- Swing arm of a floor robot's left wheel; it also houses the gears and carries the motor.
- Datum: the axle, and a plane 1 mm outboard of the tyre. "Ahead" runs along the line of shafts, "up" square to it. In mm:
- Gear pins, 2 diameter: 20.0 and 37.4 ahead. Gears lie 2 to 13.3 outboard, tip radius up to 15.4.
- Motor: 55.4 ahead, 24.4 diameter, 30.8 long, inboard; screws 17 apart.
- Axle bearing: 6800 (10 x 19 x 5). The wheel is hollow to 11 inboard.
- Pivot pin, 4 diameter: 56.6 ahead, 22.3 below, between walls 27 inboard and 18.5 outboard.
- Spring hook: 77.3 ahead, 22.1 up, 11.8 outboard; 12 N.
- Stop: 46 from the pivot, toward the hook.
- Loads: 0.6 N m at the axle; when trodden on, 130 N at the tyre, 60 from the pivot.
- Wet dust. 200,000 a year.

Motor, gears, bearing and pivot must keep their distances while the arm swings, so one ABS moulding holds them all. It is a tray 13.8 mm deep with 1.6 mm walls, open outboard for a cover and parted there. The wall between the motor's side and the gears is thinner: 1.2 mm, and 0.9 mm where the first gear's pinion passes it.

The bearing sits in a boss that reaches 6 mm inboard into the wheel's hollow, closer to the tyre's middle, which shortens the overhang. The motor's face stands on a raised 1.5 mm wall, and a sleeve to 21 mm inboard keeps the tyre's dirt off the can.

The gear pins press into blind seats of 1.97 mm. Raised bosses stop 0.1 mm short of each gear.

The pivot's boss is 44.5 mm long in a 45.5 mm gap. Its bore is 4.12 mm at the middle and widens both ways to draw.

The horn for the spring is 8 x 4 mm and also meets the stop. Trodden on, it takes 130 x 60/46 = 170 N. At its thickened root, 10 mm lower, that gives 170 x 10/58 mm³ = 29 MPa, its highest load and worth a test.

The part in build123d (millimetres):

```python
"""Left gear case. The axle is the origin; ahead is -x, up is +y and outboard is +z.

PIVOT, AXLE_Y, ARM_X and WELL_X are measured on the robot, from its middle and the floor; on_arm turns such places into the arm's own.
"""

import math
from functools import cache
from build123d import *

WALL = 2.0
THIN = 1.6
DRAFT = 0.6
ROOT = 0.6
PLAY = 0.3
SIDES = (1, -1)  # above and below the motor's shaft
SMALL_BOSS = 5.0
SMALL_PILOT = 1.75
AXLE_Y = 6
TYRE_R = 35
ARM_X, ARM_TILT, ARM_DEPTH, ARM_R, ARM_NOSE_R, ARM_DROP = 129, 12, 13.8, 17.8, 15.2, 26
PIVOT = (-54, 25)
PIVOT_D = 4
HORN_L, HORN_KNEE, HORN_W, HORN_T = 49, 36, 8, 4
WHEEL_STAGES = [(0.5, 12, 60), (0.6, 12, 46), (0.8, 13, 37)]  # module and teeth, from the motor on
WHEEL_LAYERS = [(10.9, 2.4), (7.1, 3.1), (2, 4.4)]  # height above the case's back and face width
ARM_SCREWS = [(-8, 19), (-30, -19), (-44, 18)]
WHEEL_MOTOR_Z = 8.7
MOTOR_SLEEVE = 21
WELL_X = (102, 147.5)
SHIFT = 0.3
GEAR_PIN = 2
GEAR_GAP, END_PLAY, LEAD_IN = 0.7, 0.1, 0.3  # between wheels that overlap; to the thrust boss at each end of a hub
PIN_SEAT = GEAR_PIN - 0.03


def polar(radius, angle, origin=(0, 0)):
    return origin[0] + radius * math.cos(math.radians(angle)), origin[1] + radius * math.sin(math.radians(angle))


def heading(a, b):
    return math.degrees(math.atan2(b[1] - a[1], b[0] - a[0]))


def turned_by(point, angle, origin=(0, 0)):
    return polar(math.hypot(*point), heading((0, 0), point) + angle, origin)


def closed(arcs):
    """A face from points and three-point arcs, joined by straight lines."""
    edges = []
    for this, following in zip(arcs, arcs[1:] + arcs[:1]):
        if len(this) == 3:
            edges.append(Edge.make_three_point_arc(*this))
        if (Vector(this[-1]) - Vector(following[0])).length > 1e-6:
            edges.append(Edge.make_line(this[-1], following[0]))
    return Face(Wire(edges))


def poly(*corners):
    """A polygon; a third number rounds that corner."""
    arcs = []
    for k, corner in enumerate(corners):
        before, here, after = (Vector(*c[:2]) for c in (corners[k - 1], corner, corners[(k + 1) % len(corners)]))
        radius = corner[2] if len(corner) > 2 else 0
        a, b = (before - here).normalized(), (after - here).normalized()
        half = math.radians(a.get_angle(b)) / 2
        run, bulge = radius / math.tan(half), radius / math.sin(half) - radius
        arcs.append((here + a * run, here + (a + b).normalized() * bulge, here + b * run) if radius else (here,))
    return closed(arcs)


def rect(x0, x1, y0, y1, radius=0):
    (x0, x1), (y0, y1) = sorted((x0, x1)), sorted((y0, y1))
    return poly((x0, y0, radius), (x1, y0, radius), (x1, y1, radius), (x0, y1, radius))


def disc(diameter, at=(0, 0)):
    return Face(Wire.make_circle(diameter / 2, Plane(origin=at)))


def discs(diameter, places):
    return [disc(diameter, at) for at in places]


def hull(*circles):
    """The band round circles (centre, radius), given anticlockwise."""
    ways = [heading(a, b) - math.degrees(math.acos((r - s) / math.dist(a, b))) for (a, r), (b, s) in zip(circles, circles[1:] + circles[:1])]
    spans = [(ways[k - 1], (ways[k] - ways[k - 1]) % 360) for k in range(len(circles))]
    return closed([tuple(polar(r, start + span * f, at) for f in (0, 0.5, 1)) for (at, r), (start, span) in zip(circles, spans)])


def facing(angle, radius=0, z=0):
    """An upright plane that looks outward at that angle."""
    return Plane((*polar(radius, angle), z), (*polar(1, angle + 90), 0), (*polar(1, angle), 0))


def prisms(outlines, start, end, draft=DRAFT, on=Plane.XY):
    """Extrusions that have the outline's size at start and narrow toward end."""
    solids, way = [], Vector(0, 0, end - start)
    for outline in outlines if isinstance(outlines, list) else [outlines]:
        for face in outline.faces():
            solid = Solid.extrude(Pos(0, 0, start) * face, way)
            if draft:
                walls = [f for f in solid.faces() if abs(f.normal_at().Z) < 0.5]
                solid = solid.draft(walls, Plane((0, 0, start), z_dir=way), draft)
            solids.append(on.location * solid)
    return solids


def pad(outlines, start, end, draft=DRAFT, on=Plane.XY):
    add(prisms(outlines, start, end, draft, on))


def pocket(outlines, start, end, draft=DRAFT, on=Plane.XY):
    add(prisms(outlines, start, end, draft, on), mode=Mode.SUBTRACT)


def holes(diameter, places, start, end, on=Plane.XY):
    pocket(discs(diameter, places), start, end, 0, on)


def spun(profile, at=(0, 0)):
    """A profile of (radius, height) corners, revolved about z; the seam lies on +y."""
    return Pos(*at) * Solid.revolve(facing(0).location * poly(*profile), 360, Axis.Z)


def turn(*profile, at=(0, 0), mode=Mode.ADD):
    add(spun(profile, at), mode=mode)


def bores(diameter, places, start, end, on=Plane.XY):
    """Holes that narrow toward their end, so that the core pin draws."""
    pocket(discs(diameter, places), start, end, DRAFT, on)


def seats(diameter, places, mouth, end):
    """Holes for pins, with a lead-in at the mouth."""
    r, way = diameter / 2, math.copysign(LEAD_IN, end - mouth)
    add([spun([(0, mouth), (r + LEAD_IN, mouth), (r, mouth + way), (r, end), (0, end)], at) for at in places], mode=Mode.SUBTRACT)


def taper(depth):
    return depth * math.tan(math.radians(DRAFT))


def posts(diameter, places, root, tip, radius=ROOT):
    """Round posts with a radius at the root."""
    r, sunk = diameter / 2, root + math.copysign(0.5, root - tip)
    add([spun([(0, sunk), (r + radius + 0.1, sunk), (r + radius + 0.1, root), (r, root, radius), (r - taper(abs(tip - root)), tip), (0, tip)], at) for at in places])


def round_corners(part, radius, where=lambda x, y, z: True, least=10):
    """Rounds the sharp inside corners that run at least so far; where chooses among them by their middle."""
    sides = {}
    for face in part.faces():
        for edge in face.edges():
            if edge.length > least and where(*[round(v, 2) for v in edge @ 0.5]):
                sides.setdefault(edge, []).append((face.normal_at(edge @ 0.5), edge % 0.5))
    hollow = lambda one, other: one[0].cross(one[1]).dot(other[0]) > 0.5
    fillet([edge for edge, pair in sides.items() if len(pair) == 2 and hollow(*pair)], radius)


def spacing(module, first, second):
    return module * (first + second) / 2


def wheel_train():
    """The centres of motor, first gear, second gear and axle."""
    steps = [spacing(*stage) for stage in WHEEL_STAGES]
    return [(-sum(steps[k:]), 0) for k in range(4)]


def on_arm(y, z):
    return turned_by((y - AXLE_Y, z - TYRE_R), ARM_TILT)


def horn_eye():
    return polar(HORN_L, 90 + ARM_DROP / 2, PIVOT)


def arm_outline(inset=0):
    motor, first, _, axle = wheel_train()
    return hull((axle, ARM_R - inset), (first, ARM_R - inset), (motor, ARM_NOSE_R - inset), (first, ARM_R - inset))


@cache
def arm_case():
    motor, first, second, _ = wheel_train()
    pivot, eye, knee = on_arm(*PIVOT), on_arm(*horn_eye()), on_arm(*polar(HORN_KNEE, 90 + ARM_DROP / 2, PIVOT))
    step = motor[0] + 12.4
    module, count, _ = WHEEL_STAGES[1]
    with BuildPart() as part:
        pad(hull((pivot, 3.9), (motor, 11)), ARM_DEPTH, 0)
        pocket(hull((pivot, 2.1), (motor, 9.2)), 0, ARM_DEPTH - WALL)
        pad(arm_outline(), ARM_DEPTH, 0)
        pad(discs(SMALL_BOSS + 0.4, ARM_SCREWS), ARM_DEPTH, 0)
        pad(hull((knee, HORN_W / 2 + 0.2), (motor, ARM_NOSE_R - 1)), ARM_DEPTH, WHEEL_MOTOR_Z + 0.2)  # spreads the spring's pull into the motor's plate
        pad(hull((knee, HORN_W / 2), (eye, HORN_W / 2)), ARM_DEPTH, ARM_DEPTH - HORN_T)
        inner, outer, r = WELL_X[0] + 0.5 - ARM_X, WELL_X[1] - 0.5 - ARM_X, PIVOT_D / 2 + 2.3
        turn((0, inner), (r - 0.3 - taper(-inner), inner), (r - 0.3, -0.2), (r - taper(ARM_DEPTH), 0), (r, ARM_DEPTH), (r - 0.1, outer), (0, outer), at=pivot)
        posts(22.6, [(0, 0)], 0, -6, THIN / 2)
        add(prisms(arm_outline(THIN), ARM_DEPTH, THIN)[0] - prisms(rect(-100, step + 1.25, -30, 30), 0, WHEEL_MOTOR_Z + 1.5)[0], mode=Mode.SUBTRACT)
        round_corners(part, THIN / 2, lambda x, y, z: THIN <= z <= WHEEL_MOTOR_Z + 1.5 and arm_outline(THIN - 0.2).is_inside((x, y, 0)), least=1)
        pad(arm_outline(0.15) & rect(-100, step + WALL, -30, 30), 0, -MOTOR_SLEEVE)  # keeps the tyre's dirt off the motor
        round_corners(part, THIN / 2, lambda x, y, z: (y, z) == (0, 0) and x > step)
        pocket(arm_outline(THIN + 0.1) & rect(-100, step + 0.3, -30, 30), -MOTOR_SLEEVE, WHEEL_MOTOR_Z)
        round_corners(part, THIN / 2, lambda x, y, z: z <= WHEEL_MOTOR_Z and x < step + 0.5 and arm_outline(THIN).is_inside((x, y, 0)), least=1)
        pocket(disc(module * (count + 2 + 2 * SHIFT) + 2 * PLAY, first), WHEEL_MOTOR_Z + 1.5, WHEEL_LAYERS[1][0] - GEAR_GAP)  # the first gear's pinion runs clear of the motor's wall
        turn((0, -6), (9.8, -6), (9.5, -5.6), (9.455, -1), (8.2, -1), (8.2, THIN), (0, THIN), mode=Mode.SUBTRACT)  # seat of the 6800 bearing, which the wheel's hub traps
        pad(disc(5, second), 0, -1.8)
        for at, (low, _), floor in zip((first, second), WHEEL_LAYERS[1:], (2.6, -0.8)):
            pad(disc(5, at), THIN, low - END_PLAY)
            seats(PIN_SEAT, [at], low - END_PLAY, floor)
        holes(6.6, [motor], 0, ARM_DEPTH)
        holes(2.7, [(motor[0], s * 8.5) for s in SIDES], 0, ARM_DEPTH)
        bores(SMALL_PILOT, ARM_SCREWS, ARM_DEPTH, WALL)
        turn((0, -30), (PIVOT_D / 2 + 0.06 + taper(30), -30), (PIVOT_D / 2 + 0.06, 0), (PIVOT_D / 2 + 0.06 + taper(20), 20), (0, 20), at=pivot, mode=Mode.SUBTRACT)
        bores(3, [eye], ARM_DEPTH, 0)
    return part.part


result = arm_case()
```
